Two stands a year are needed to hold an electronic compass inside a rover's body, at least 35 mm above an aluminium floor, away from the steel screws and wiring there. The compass is 36 x 24 mm underneath, 14 mm high, and weighs 20 g. The floor has two M3 threads 38 mm apart, on the line of the compass's 24 mm side and centred below it. Circuit boards stand 28 mm from the centre at both ends of that line, so the stand has 56 mm between them. It must not disturb the compass, and sees only driving shocks, at 0 to 40 °C.

A magnetic sensor wants distance and nothing magnetic beside it, so I print the stand in PA12. It raises the compass by 40 mm. Powder printing needs no tool, which suits two a year.

The top is 40 x 24 mm, a flat area a little longer than the compass, to which it can be glued. Below it the post is a hollow box with 2.5 mm walls and a 3 mm roof. It is stiff for a 20 g load, and being open at the bottom it lets the loose powder out.

The foot is 5 mm thick and 50 mm long, which leaves 3 mm to the board on each side. Its 13 mm ends stand clear of the box, so a straight key reaches both screws from above, through 3.4 mm holes. The foot's corners are rounded to 4 mm.

CAD program (CadQuery, mm):

```python
"""Compass post."""

import cadquery as cq

STANDING = (True, True, False)
CLEAR = {3: 3.4, 4: 4.5, 5: 5.5}
POST = (40, 24, 40)
POST_SCREWS, POST_FOOT = [(0, -19), (0, 19)], 5

result = (
    cq.Workplane("XY")
    .box(POST[0], POST[1] + 26, POST_FOOT, centered=STANDING)
    .edges("|Z")
    .fillet(4)
    .union(cq.Workplane("XY").box(*POST, centered=STANDING))
    .cut(cq.Workplane("XY").box(POST[0] - 5, POST[1] - 5, POST[2] - 3, centered=STANDING))
    .faces("<Z")
    .workplane(origin=(0, 0, 0))
    .pushPoints(POST_SCREWS)
    .hole(CLEAR[3])
)
```
